At the foot of each exoskeleton shank, a fitting joins the leg tube to a spherical bearing; the maker needs 200 a year. All heights are from the bearing's centre. The bearing's outer ring is 19 mm in diameter and 6 wide. It must stay in place under about 200 N along its axis, with a stock retaining ring of 19.9 mm outside diameter and 0.46 thick available for that.

The foot's fork is 20 mm wide with a floor 17 mm below the centre. The fitting must stop on that floor at 25° toe up and 40° toe down, and leave 12° of roll free. The leg tube, 25 mm outside with 2 mm wall, ends 34 mm above the centre and has a 4 mm sideways cross hole 14 mm above its end. A clamp of 25.6 mm bore sliding on that tube must come to rest on the fitting. The leg load is 1,100 N.

Roll of 12° in a 20 mm fork calls for a thin eye. At 9 mm thick, its lower edge still has about 2 mm to the fork's cheek at full roll. The 200 N sideways bends the neck to only about 13 MPa, so 7075 milled from plate is ample.

The eye has an outside radius of 15 mm. Its seat is bored 0.03 mm under 19 for a press fit, but the fit need not hold the bearing alone: a 17.5 mm lip shuts one side, and a groove for the retaining ring the other. Two flanks at the bottom are cut to land flat on the fork's floor at 25° and 40°.

Above, a turned spigot of 20.75 mm enters the tube for 28 mm, to be bonded and cross-pinned, and is bored 14 mm to save weight. Its collar is 30 mm across, wider than the clamp's bore, so the clamp lands on it.

The model, in build123d:

```python
"""Ankle eye."""

import math
from build123d import *

OUTER_D = 30
INNER_SPIGOT = 20.75
SPIGOT_L = 28
INNER_HOLLOW = 14
CROSS_PIN, CROSS_PIN_AT = 4, 14  # ISO 8752 spring pin, from the tube's end
STUB, RUN_OUT = 32, 1  # width of a fitting where its round collar begins, and how far that is turned into the head
LEAD = 0.5
EDGE = 1  # chamfer at the spigot's tip
TOE_UP = 25
TOE_DOWN = 40
ANKLE_R = 15
ANKLE_FLOOR = 17
BALL_SEAT = 19
BALL_W = 9
BALL_RING = 6
BALL_LIP = 17.5
BALL_FIT = BALL_SEAT - 0.03
BALL_CLIP, BALL_GROOVE = (17.1, 19.9, 0.46), 0.6  # a retaining ring shuts the bearing in against the lip: bore, diameter, thickness; its groove's width
ANKLE_COLLAR, ANKLE_SHOULDER = 28, 34  # heights above the pivot
ANKLE_SPIGOT = (INNER_SPIGOT, SPIGOT_L, OUTER_D, ANKLE_SHOULDER - ANKLE_COLLAR, INNER_HOLLOW)
MIN_Z = (Align.CENTER, Align.CENTER, Align.MIN)


def on(angle, out, along=0, centre=(0, 0)):
    """The point that lies so far out at an angle."""
    c, s = math.cos(math.radians(angle)), math.sin(math.radians(angle))
    return centre[0] + out * c - along * s, centre[1] + out * s + along * c


def contour(*circles):
    """A face whose edge runs anticlockwise round circles (x, y, r) as a belt runs round pulleys; r is 0 at a corner and negative in a hollow."""
    runs, edges = [], []
    for (x0, y0, r0), (x1, y1, r1) in zip(circles, circles[1:] + circles[:1]):
        way = math.atan2(y1 - y0, x1 - x0) - math.asin(round((r1 - r0) / math.hypot(x1 - x0, y1 - y0), 12))
        right = Vector(math.sin(way), -math.cos(way))
        runs.append((Vector(x0, y0) + right * r0, Vector(x1, y1) + right * r1, Vector(math.cos(way), math.sin(way))))
    for (a, b, ahead), (c, *_) in zip(runs, runs[1:] + runs[:1]):
        if (b - a).length > 1e-4:
            edges.append(Edge.make_line(a, b))
        if (c - b).length > 1e-4:
            edges.append(Edge.make_tangent_arc(b, ahead, c))
    return Face(Wire(edges))


def both_sides(*circles):
    """The circles of an outline's right half, from the bottom up, and those of its left half."""
    return (*circles, *((-x, y, r) for x, y, r in circles[::-1] if x))


def half_section(points, plane=Plane.XZ):
    """The face (radius, height) that a round piece is revolved from."""
    return plane * Face(Wire.make_polygon(points))


def lead_in(d, z, way, size=LEAD):
    """The cone that chamfers a bore's mouth at height z; way is 1 where the mouth looks up."""
    return Solid.revolve(half_section([(0, z), (d / 2 + size, z), (d / 2 - size, z - 2 * size * way), (0, z - 2 * size * way)]), 360, Axis.Z)


def spigot_profile(d, length, collar_d, collar_h):
    """(radius, height) of a spigot from its tip to the foot of its collar; the tube's end stands at height 0."""
    return [(d / 2 - EDGE, length), (d / 2, length - EDGE), (d / 2, 0), (collar_d / 2, 0), (collar_d / 2, -collar_h)]


def spigot(plane, d, length, collar_d, collar_h, hollow, deep=None):
    """A hollow spigot on its collar, along the plane's normal."""
    floor = length - (deep or length)
    inside = [(0, -collar_h), (0, floor - 0.3 * hollow), (hollow / 2, floor), (hollow / 2, length)]
    return plane * Solid.revolve(half_section(spigot_profile(d, length, collar_d, collar_h) + inside), 360, Axis.Z)


def run_out(plane, d, length, collar_d, collar_h, *hollow):
    """What the turning tool takes off the head, beyond the collar's foot."""
    return plane * Pos(0, 0, -collar_h - RUN_OUT) * ring(collar_d, 2 * STUB, RUN_OUT)


def turned(profile):
    with BuildPart() as piece:
        revolve(half_section(profile), Axis.Z)
    return piece.part


def ring(bore, d, t):
    return turned([(bore / 2, 0), (d / 2, 0), (d / 2, t), (bore / 2, t)])


def ankle_eye_outline(end=ANKLE_COLLAR):
    """Its two flanks land on the floor of the bracket's fork, toe up and toe down."""
    front, rear, out = -90 - TOE_UP, -90 + TOE_DOWN, ANKLE_FLOOR - 2
    neck = [(STUB / 2 + 8, 14, -8), (STUB / 2, end, 0)]
    return contour((0, 0, ANKLE_R), (*on(rear, out, 5), 2), (*on(rear, out, 14), 2), *both_sides(*neck), (*on(front, out, -14), 2), (*on(front, out, -5), 2))


with BuildPart() as eye:
    extrude(ankle_eye_outline(), amount=BALL_W / 2, both=True)
    neck = Plane((0, ANKLE_SHOULDER, 0), z_dir=(0, 1, 0))
    add(spigot(neck, *ANKLE_SPIGOT))
    add(run_out(neck, *ANKLE_SPIGOT), mode=Mode.SUBTRACT)
    Hole(BALL_LIP / 2)
    with Locations((0, 0, -BALL_RING / 2)):
        Cylinder(BALL_FIT / 2, BALL_W, align=MIN_Z, mode=Mode.SUBTRACT)
    with Locations((0, 0, BALL_RING / 2)):
        Cylinder(BALL_CLIP[1] / 2, BALL_GROOVE, align=MIN_Z, mode=Mode.SUBTRACT)
    add(lead_in(BALL_SEAT, BALL_W / 2, 1), mode=Mode.SUBTRACT)
    with Locations((0, ANKLE_SHOULDER + CROSS_PIN_AT)):
        Hole(CROSS_PIN / 2)

result = eye.part
```
